- Job: stops vapour passing between the front edge of an upright sheet-metal partition and the housing's front wall.
- Datum: the base plate's top face and the front face of the partition's flange, which has a flat 17 mm wide.
- The flange runs from 5 mm to 209.5 mm above the base. Below it the partition's corner is cut away, 5 mm high and 6 mm deep from the flange's front face.
- Gap from flange to wall: 9 mm from the base up to 99.5 mm, 6 mm from there to 197.5 mm, where a band lies behind the wall, then 9 mm again.
- Above, the housing's deck comes down to 211.5 mm.
- The housing is lowered from above and lifted off again for service.
- Heights vary by a millimetre or so, since the housing is bonded by hand.
- Warm, damp air with solvent vapour.
- 200 a year.

A bonded housing never closes on the same gap twice, so the seal has to be soft and clearly larger than the gap. I use soft closed-cell silicone foam, die-cut from 10 mm sheet and stuck to the flange, where it stays when the housing lifts off.

The strip is 12 mm wide in the 9 mm gap below the band and 9 mm wide behind the band, where 6 mm remain. Both places squeeze it by 3 mm. A slope over 10 mm joins the two widths. It starts level with the band's lower edge and ends 109.5 mm above the base; the foam is squeezed from 12 mm to 6 mm at the most. A slope that ended at the band's lower edge would leave 9 mm of foam in the 9 mm gap just below it, with no squeeze at all.

It starts on the base and stands 214.5 mm high, 3 mm more than the room under the deck, so the top closes too.

Above the band the strip stays 9 mm wide, so over the last 14 mm it alone only touches the wall, and any wider gap stands open. I therefore ask the housing's designer for a pad of the same foam, 3 mm thick, 16 mm high and 20 mm wide, on the wall between band and deck, opposite the strip: 9 mm and 3 mm of foam in a 9 mm gap give the 3 mm of squeeze again. The pad is 2 mm higher than its room, so it still fills it when the heights are a millimetre out. Without the pad the top is not tight. A strip 12 mm wide up there would do without it, but would stand 6 mm in the band's way instead of 3 mm each time the housing is lowered or lifted off.

Under the flange the partition's cut-away corner would leave a hole 5 mm high and 6 mm deep behind the strip. This corner is filled with RTV silicone, flush with the flange's front face, before the strip goes on.

The part in CadQuery (millimetres):

```python
"""Partition front seal. Stuck on the partition's front flange, x = 0; it fills the gap to the wall, and is narrower behind the band and the wall's foam pad above it. y runs up from the table under the product's feet; the base's top face is y = 20.5."""

import cadquery as cq

DEPTH = 450
FOOT_H = 18
WALL_T = 10
DECK = 240  # height of the bath deck
PANEL_T = 8
BAND_LOW = 130
BAND_T, BAND_LAP = 3, 10
INNER_FRONT = WALL_T - DEPTH / 2
BASE_T = 2.5
FLOOR = FOOT_H + BASE_T
PARTITION_FRONT = -206
SPONGE_T = 10
SPONGE_SQUEEZE = 3

SPONGE_TOP = DECK - PANEL_T + SPONGE_SQUEEZE

wide, step = PARTITION_FRONT - INNER_FRONT + SPONGE_SQUEEZE, BAND_LOW - BAND_LAP  # the slope starts level with the band's lower edge
seal = (
    cq.Workplane("XY")
    .polyline([(0, FLOOR), (wide, FLOOR), (wide, step), (wide - BAND_T, step + 10), (wide - BAND_T, SPONGE_TOP), (0, SPONGE_TOP)])
    .close()
    .extrude(SPONGE_T)
)

result = seal
```
